- Front strip and top band of a pipette's grip. Datum: axis and handle foot, mm.
- Outside continues the handle: half width 13.7 falling to 12.8 at the top (97.5), front 14 to 14.5.
- Seam with the handle, in side view: height 20.9 at the front face, 7.5 before the axis at height 25, 9.4 at 48, 9.2 at 81.5, then rising rearward to 88.5. At the lower front end the handle's wall has an inside radius of 12.05.
- Frame inside, radius 12 narrowing to 11.3, its front cut flat 10.3 before the axis. Its 15 neck and 17.2 × 3 keys pass the top, where a nut clamps the panel.
- Window from behind, centred at 66: pane 7.4 × 21.9, flange 9.8 wide, ears 2.4 wide and 28.8 over both.
- Lock slider 14 × 7.5 from 86 up, travel 2, two tongues at ±2.8. Behind, two sprung 1.7 knobs at ±2.8, height 78.4, need a detent.
- Ejector key, radius 12.9, ±46.5°, sinks to 83.5.
- Finger rest on top: nine places 12° apart, 2 mm ball at radius 10.9, end stops.
- Ethanol, 121 °C steam; 20,000 a year.

PP-GF30, injection moulded: it takes ethanol and steam, and one tool forms all these seats. The halves open front and back. One core from below makes the band's inside, and one from above makes the deck and the key's pocket. A small slide from below makes the gap between the tab and the panel's lower edge, which neither half can reach.

The deck is 2 mm thick, with a 15.3 mm hole and a 17.5 × 3.2 mm slot that keys the panel to the frame. At the lower end a tab reaches behind the handle's wall, so only the nut at the top is needed to hold the panel.

Nine 45° dimples, 1.7 mm wide, seat the ball. Two lugs 3 mm high stop the finger rest, so the ball never has to.

The lock slider lies in a shallow curved bed, and two slots for its tongues limit its travel to 2 mm. Behind it, a bump on each side of the track stands 0.46 mm into the path of a knob, halfway along, and so holds both positions. The window's seat opens inward, so the pane cannot be pushed out.

The part in CadQuery (millimetres):

```python
"""Front panel."""

from math import cos, radians, sin
import cadquery as cq

DRAFT = 0.6
EJECT = 7
HANDLE_L = 97.5
ROWS = [  # half width, front, back, fullness of front and back, at even steps from foot to top
    (13.7, 13.7, 13.7, 2.0, 2.0), (13.75, 13.8, 14.1, 2.0, 2.1), (13.7, 14.0, 14.1, 2.1, 2.15),
    (13.4, 14.2, 13.8, 2.2, 2.15), (13.1, 14.4, 13.5, 2.3, 2.1), (12.9, 14.5, 13.2, 2.35, 2.1),
    (12.8, 14.5, 13.0, 2.35, 2.0)]
SEAM = [(-16, 19.5), (-7.5, 25, 2.5), (-9.4, 48, 120), (-9.2, 81.5, 6), (16, 88.5)]  # panel's edge in side view
STEP_H, FOOT_BORE, ROOM_LOW, ROOM_TOP, DECK_T = 10, 12.6, 12.15, 11.35, 2
WINDOW_W, WINDOW_L, WINDOW_H, WINDOW_SEAT = 7.5, 22, 66, -12.6
SLIDER_W, SLIDER_L, SLIDER_H, SLIDER_BACK, SLIDER_CURVE, UNLOCK = 14, 7.5, 86, 14.25, 16, 2
TONGUE_W = 2
TONGUE_T = 1.5
TONGUE_H = 86.4
PEG_X = 2.8
PAWL_FRONT = -12.45
KNOB_X = 2.8
KNOB_R = 0.85
KNOB_H = 78.4
BUMP_R = 0.55
KNOB_RIDE = 0.46
EAR_W, EAR_L = 2.4, 3.4  # the window's ears, which the frame's decks back up
NECK_THREAD = 15
KEY_OUT = 12.9
KEY_ANGLE = 47
KEY_DROP = 7
REST_STEP = 12
REST_PLACES = 9
REST_SWING = REST_STEP * (REST_PLACES - 1) / 2
BALL_Y = 10.9
DIMPLE_D = 1.7
LUG_ANGLE = 13.5
LUG_L = 3


def turned(*points):
    """A round piece from its half section (r, z)."""
    return cq.Workplane("XZ").polyline(points).close().revolve(360, (0, 0, 0), (0, 1, 0))


def facing(y, z):
    """An upright plane at y, centred at height z; it looks to the front."""
    return cq.Workplane("XZ", origin=(0, y, z))


def wedge(z, half_angle, toward=-90):
    """A sector about the axis, reaching past the handle."""
    corners = [(30 * cos(radians(toward + a)), 30 * sin(radians(toward + a))) for a in (-half_angle, 0, half_angle)]
    return cq.Workplane("XY", origin=(0, 0, z)).polyline([(0, 0), *corners]).close()


def spaced(count, first=0):
    return [first + k * 360 / count for k in range(count)]


def section(height, width, front, back, full_front, full_back):
    points = []
    for angle in map(radians, spaced(24)):
        depth, power = (back, 2 / full_back) if cos(angle) > 0 else (front, 2 / full_front)
        u, v = -sin(angle), cos(angle)
        reach = (abs(u / width) ** (2 / power) + abs(v / depth) ** (2 / power)) ** (-power / 2)
        points.append(cq.Vector(reach * u, reach * v, height))
    return cq.Wire.assembleEdges([cq.Edge.makeSpline(points, periodic=True, parameters=list(range(25)))])


def grip():
    """The outer body that handle, panel and window share."""
    sections = [section(k * HANDLE_L / (len(ROWS) - 1), *row) for k, row in enumerate(ROWS)]
    return cq.Workplane(obj=cq.Solid.makeLoft(sections))


def room():
    """The inside of handle and panel."""
    top = HANDLE_L - DECK_T
    return turned((0, 0), (FOOT_BORE + 0.1, 0), (FOOT_BORE, STEP_H), (ROOM_LOW, STEP_H), (ROOM_TOP, top), (0, top))


def panel_side():
    """All that lies on the panel's side of the seam."""
    points = [p[:2] for p in SEAM] + [(40, 95), (40, 130), (-40, 130), (-40, 15)]
    side = cq.Sketch().polygon(points + points[:1])
    for u, v, radius in (p for p in SEAM if len(p) == 3):
        side = side.reset().vertices(cq.selectors.NearestToPointSelector((u, v, 0))).fillet(radius)
    return cq.Workplane("YZ").placeSketch(side.reset()).extrude(20, both=True)


def key_pocket():
    """Room in the panel's top for the ejector key, open upward."""
    floor = HANDLE_L - KEY_DROP - EJECT
    return wedge(floor, KEY_ANGLE + 1.5).extrude(20, taper=-DRAFT).intersect(
        turned((0, floor), (KEY_OUT + 0.1, floor), (KEY_OUT + 0.3, floor + 20), (0, floor + 20)))


panel = grip().cut(room()).intersect(panel_side())

# tab behind the handle's wall
tab = turned((10.8, 19.5), (11.75, 19.5), (12.03, 22), (12.03, 23), (12.6, 23), (12.6, 25), (10.8, 24))
panel = panel.union(tab.intersect(wedge(17, 12).extrude(10)))
panel = panel.cut(key_pocket())

# the frame's neck and its keys
deck = cq.Workplane("XY", origin=(0, 0, HANDLE_L))
neck = deck.circle(NECK_THREAD / 2 + 0.15).extrude(-DECK_T)
panel = panel.cut(neck.union(deck.rect(17.5, 3.2).extrude(-DECK_T)))

# stop lugs and dimples for the finger rest
ring = turned((9, HANDLE_L - 1), (10.1, HANDLE_L - 1), (10.1, HANDLE_L + LUG_L), (9, HANDLE_L + LUG_L))
for angle in spaced(2):
    panel = panel.union(ring.intersect(wedge(HANDLE_L, LUG_ANGLE, angle).extrude(LUG_L, both=True)))
dimple = cq.Solid.makeCone(0, DIMPLE_D / 2, DIMPLE_D / 2)
panel = panel.cut(
    cq.Workplane("XY", origin=(0, 0, HANDLE_L - DIMPLE_D / 2))
    .polarArray(BALL_Y, 90 - REST_SWING, 2 * REST_SWING, REST_PLACES)
    .eachpoint(lambda loc: dimple.moved(loc), True)
)

# shallow bed for the lock slider
bed = (
    facing(-11, SLIDER_H + (SLIDER_L + UNLOCK) / 2)
    .rect(SLIDER_W + 0.5, SLIDER_L + UNLOCK + 0.5)
    .extrude(5)
    .edges("|Y")
    .fillet(2.2)
)
curve = (
    cq.Workplane("XY", origin=(0, SLIDER_CURVE - SLIDER_BACK, SLIDER_H))
    .circle(SLIDER_CURVE - 0.1)
    .extrude(12, both=True)
)
panel = panel.cut(bed.cut(curve))

window = facing(-10, WINDOW_H).rect(WINDOW_W, WINDOW_L).extrude(6).edges("|Y").fillet(1.5)
tongues = (
    facing(-10, TONGUE_H + (TONGUE_T + UNLOCK) / 2)
    .pushPoints([(-PEG_X, 0), (PEG_X, 0)])
    .rect(TONGUE_W + 0.2, TONGUE_T + UNLOCK)
    .extrude(6)
)
panel = panel.cut(window).cut(tongues)

seat = facing(WINDOW_SEAT, WINDOW_H).rect(WINDOW_W + 2.4, WINDOW_L).extrude(-3).edges("|Y").fillet(1.5)
ears = facing(WINDOW_SEAT, WINDOW_H).rect(EAR_W + 0.2, WINDOW_L + 2 * EAR_L + 0.4).extrude(-3)
panel = panel.cut(seat.union(ears))

# the sprung knobs' track, with a bump each side
track = facing(PAWL_FRONT - 0.25, KNOB_H + 2.2).rect(2 * (KNOB_X + KNOB_R) + 0.1, 6.5).extrude(-3)
bump_x = KNOB_X + KNOB_R + BUMP_R - KNOB_RIDE
bumps = (
    facing(PAWL_FRONT - 0.25, KNOB_H + UNLOCK / 2)
    .pushPoints([(-bump_x, 0), (bump_x, 0)])
    .circle(BUMP_R)
    .extrude(-3)
)
panel = panel.cut(track.cut(bumps))

result = panel
```
